The magnet track of our linear motor stage lies open at its sides, so small screws can roll on to the magnets. They are brittle, with 3 mm gaps that collect dirt. Cover their tops with a skin that wipes clean.

One skin covers one track section. Take its centre as datum, x along the travel. Sixteen magnets, 40 x 12 mm, stand at 15 mm pitch from x = -112.5 to 112.5, each turned 4° anticlockwise seen from above. Either end may meet the other section, so stay within lines through x = ±120 at the same 4° slant. Beyond y = ±24, screws need access from above.

The motor's iron core passes 0.8 mm above the magnets at up to 1 m/s. Keep at least 0.6 mm of that open, and don't weaken the field. Clean-room air, 15 to 35 °C. 600 a year, without press tools.

Every tenth of a millimetre here comes out of the motor's gap, so the skin is a foil: 0.1 mm of 316 stainless, which leaves 0.7 of the 0.8 mm, less the glue under it. The grade is non-magnetic. A magnetic steel would lead part of each magnet's flux sideways into its neighbours.

It is laser-cut, which needs no press tool. It bridges the gaps between the magnets, so their tops become one smooth face to wipe. Magnets don't hold 316, so the foil is glued to the top of each one. The glue may be 0.1 mm thick at most, which leaves the 0.6 mm that must stay open.

A turned magnet measures 40 cos 4° + 12 sin 4° = 40.7 mm across the track. The foil is 41 mm wide, which covers that and stays 3.5 mm inside the screws' limit.

Its length is 239.2 mm, 0.4 mm short of the joint line at each end. The ends slant by 4° like the magnets. With square ends of the same length, one corner at each end would cross the joint line by 1 mm. Laid upside down, it slants the wrong way.

CAD program (CadQuery, mm):

```python
"""Magnet shield."""

from math import radians, tan
import cadquery as cq

POLE = 15
POLES = 16
SHIELD_W = 41
SHIELD_T = 0.1
SKEW = 4  # degrees; spreads each magnet over one period of the slots' cogging
IRON_L = POLE * POLES - 0.8


def track_outline(width):
    """A section's ends slant as its magnets do."""
    return cq.Workplane("XY").polyline(
        [
            ((i * IRON_L - j * width * tan(radians(SKEW))) / 2, j * width / 2)
            for i, j in ((-1, -1), (1, -1), (1, 1), (-1, 1))
        ]
    ).close()


shield = track_outline(SHIELD_W).extrude(SHIELD_T)

result = shield
```
